- Job: the on/off button in the back of a children's story player, pressed by a finger, 50,000 a year.
- Datum: the outer surface of the back wall, on the button's axis; depths in mm go inward.
- Wall: 2.7 thick, with a hole 7.5 × 5.1, ends fully round. The button goes in from the inside and must not come out.
- Switch: its stem, Ø3.5, ends 4.05 deep and needs 0.3 of travel. Its body's face is 7.4 deep.
- Spring: Ø4.8 outside, 4.6 long when free, round the stem and standing on the switch's face. It pushes the button outward.
- The toy gets dropped and thrown about in parcels. A fall on its back must not drive the button into the switch, and the button may not rest on the stem when released.

A fall on the back should meet the wall first, so the button ends flush with it. It is 7 × 4.6 mm at its root, with round ends, and narrows outward by 1° a side, which leaves 0.3 mm clear a side at the outside. Its outer edge is rounded by 0.6 mm.

Inside, a flange of 9 × 6.6 mm, 1 mm thick, lies against the wall and keeps the button in. That puts its back 3.7 mm deep, 0.3 mm short of the stem. A press of 0.63 mm takes up this gap and works the switch. The flange is also the spring's seat; the spring is squeezed from 4.6 to 3.7 mm and holds the button out without rattle.

The part is injection moulded in ABS. A slot of 4.4 × 2 mm from behind cores out the thick middle, and it is narrower than the stem, which therefore still meets solid plastic.

CAD program (CadQuery, mm):

```python
"""Power key. Stands on its flange, which lies against the inside of the back wall. That inside is z = 0, 2.7 mm in from the brief's datum, and z points outward. It ends flush, so the shell takes a fall or a hard push, and the switch doesn't"""

from math import radians, tan
import cadquery as cq

BACK = 62
WALL = 2.2
DRAFT = 0.6
SEAM_HIGH = 69.5
LIP_HEIGHT = 2
FLANGE = 1
BOARD_T = 1.6
PORT_Z = 16
POWER_UP = 4
POWER_KEY = (7, 4.6)
PORT_TOP = PORT_Z + BOARD_T
BACK_INSIDE = BACK - WALL - (SEAM_HIGH + LIP_HEIGHT - PORT_TOP - POWER_UP) * tan(radians(DRAFT))

key = (
    cq.Workplane("XY")
    .slot2D(*POWER_KEY)
    .extrude(BACK - BACK_INSIDE, taper=1)
    .faces(">Z")
    .edges()
    .fillet(0.6)
)
flange = cq.Workplane("XY").slot2D(POWER_KEY[0] + 2, POWER_KEY[1] + 2).extrude(-FLANGE)
pocket = (
    cq.Workplane("XY")
    .workplane(offset=-FLANGE)
    .slot2D(POWER_KEY[0] - 2.6, POWER_KEY[1] - 2.6)
    .extrude(2.3, taper=1)
)

result = key.union(flange).cut(pocket)
```
